Fingers turn and push a captive M3 screw by this part, which also keeps the screw from leaving its sleeve. Distances are from the bearing face of the screw's head.

- Screw head: 7.6 mm across and 2.4 high, then a crown 5.8 across and 1.8 high, with a driver recess that must stay open. The head is knurled.
- Sleeve: a flange 8.6 mm across and 1 mm thick, then a 7 mm barrel. With the screw back, the flange lies from 5 to 6 mm; the screw can move 5 mm toward it until the head lands.
- Room: an upright stands 9.7 mm from the axis; a drive lies 1.3 mm beyond the crown.
- Hand torque 0.3 N·m; pull 30 N.
- 20,000 a year.

The knob must grip a steel head and also reach behind a flange, which no simple push-on cap does. PC-ABS is moulded over the head, round the step between head and crown. The plastic ends flush with the crown, so the recess stays open and the drive keeps its 1.3 mm.

The skirt has a bore of about 9 mm for the 8.6 mm flange. It leaves the mould with a straight lip, so the core can pull out. Once the knob is over the sleeve, a hot tool rolls the lip into a ring of 7.7 mm, from 6 to 7 mm. This overlaps the flange by 0.45 mm a side and clears the barrel by 0.35 mm. A 30 N pull shears 27 mm² of it, at 1.1 MPa.

Outside it is 11.8 mm across, well clear of the upright. Its 36 ribs run along the mould's pull and give the fingers hold.

The model, in FreeCAD:

```python
"""Knob. Moulded over the screw's head; its lip is then rolled in behind the ferrule's flange."""

import FreeCAD as App
import Part
from FreeCAD import Vector
from math import cos, radians, sin, tan

SCREW_TRAVEL = 5
FLANGE_H = 1
HEAD_D, HEAD_H, CROWN_D, CROWN_H = 7.6, 2.4, 5.8, 1.8
KNOB_D, KNOB_BORE, KNOB_RING, KNOB_RING_H, KNOB_BAND, KNOB_RIBS, RIB_H = 11.8, 9, 7.7, 1, 5, 36, 0.3
KNOB_MOUTH = SCREW_TRAVEL + FLANGE_H + KNOB_RING_H


def polar(radius, angle, z):
    return Vector(radius * cos(radians(angle)), radius * sin(radians(angle)), z)


def ribbed(radius, z):
    """Corners of the ribbed outline."""
    return [polar(radius - RIB_H * (k % 3 == 0), 120 * k / KNOB_RIBS, z) for k in range(3 * KNOB_RIBS)]


def outline(points):
    return Part.makePolygon(points + points[:1])


waist = KNOB_MOUTH - KNOB_BAND
bottom = -HEAD_H - CROWN_H

band = Part.makeCone(
    KNOB_D / 2 - KNOB_BAND * tan(radians(0.7)), KNOB_D / 2, KNOB_BAND, Vector(0, 0, waist)
)
bore = Part.makeCone(KNOB_BORE / 2 - 0.08, KNOB_BORE / 2, KNOB_MOUTH)
head = Part.makeCylinder(HEAD_D / 2, HEAD_H, Vector(0, 0, -HEAD_H))
crown = Part.makeCylinder(CROWN_D / 2, -bottom, Vector(0, 0, bottom))
ring_base = Vector(0, 0, KNOB_MOUTH - KNOB_RING_H)
ring = Part.makeCylinder(KNOB_BORE / 2 + 0.1, KNOB_RING_H, ring_base).cut(
    Part.makeCylinder(KNOB_RING / 2, KNOB_RING_H, ring_base)
)

grip = Part.makeLoft(
    [outline(ribbed(KNOB_D / 2 - 0.2, bottom)), outline(ribbed(KNOB_D / 2 - 0.1, waist))],
    True,  # solid
    True,  # ruled
)

# The ring stays standing in the mouth of the bore
knob = grip.fuse(band).cut(bore.cut(ring)).cut(head).cut(crown)

result = knob
Part.show(result)
```
